A cooking machine's heavy arm swings on a level shaft above a cabinet. Design the upright that carries the bearing on the near side; 150 a year. The datum is the shaft's axis.

- The cabinet's top sheet, 1.5 mm thick, lies 128 mm below and reaches from 342 mm in front to 78 mm behind. Under it runs a frame tube 40 mm wide, 337 mm long, centred on that depth.
- Across, the tube reaches from 5 mm inside the arm's side face to 35 mm outside it. The arm needs at least 4 mm of room.
- The bearing is a bought flanged unit, 130 mm square, held by four M14 bolts 102 mm apart each way. It goes on from outside.
- The shaft is 40 mm thick and welded into the arm, which a hoist lowers from above.
- Loads: 5.9 kN down, 2 kN forward or back.
- There is no access to its inner face once the arm is in.

The shaft can't be threaded through a closed hole, as it is part of the arm. So the plate has a slot 50 mm wide, open at the top: the shaft drops in with 5 mm to spare on each side, and the bearing then closes round it from outside.

The plate is 15 mm thick 304. That gives the M14 bolts a full diameter of thread, so no nuts are needed on the inner face. Plasma cuts this thickness cheaply; the four holes are drilled and tapped in a jig.

It is 420 mm long, the cabinet's full depth, which gives a long foot against the push forward and back. It rises 79 mm above the axis, past the top of the bearing's flange.

A tab 330 mm long reaches 1.5 mm below the foot, through the top sheet, and stands on the frame tube. The arm's weight therefore doesn't rest on thin sheet.

The model, in CadQuery:

```python
"""Cheek. Its origin is on the arm's pivot; the shaft drops into the slot."""

import cadquery as cq

CAB_X0, CAB_X1, CAB_TOP = 715, 1135, 935
CAB_X, CAB_L = (CAB_X0 + CAB_X1) / 2, CAB_X1 - CAB_X0
SKIN = 1.5
CHEEK_T = 15
CHEEK_H = 207
CHEEK_SLOT = 50
CHEEK_TAB = 330
LIFT_X = 1057
LIFT_Z = 1063
UCF_BOLTS = 102

tab = (
    cq.Workplane("XY")
    .moveTo(CAB_X - LIFT_X, CAB_TOP - LIFT_Z)
    .rect(CHEEK_TAB, 2 * SKIN)
    .extrude(CHEEK_T)
)

cheek = (
    cq.Workplane("XY")
    .moveTo(CAB_X0 - LIFT_X, CAB_TOP - LIFT_Z)
    .rect(CAB_L, CHEEK_H, centered=False)
    .extrude(CHEEK_T)
    .union(tab)
    .moveTo(0, CHEEK_H / 2)
    .slot2D(CHEEK_H + CHEEK_SLOT, CHEEK_SLOT, 90)
    .cutBlind(CHEEK_T)
    .rarray(UCF_BOLTS, UCF_BOLTS, 2, 2)
    .circle(14 / 2)  # tapped M14
    .cutBlind(CHEEK_T)
)

result = cheek
```
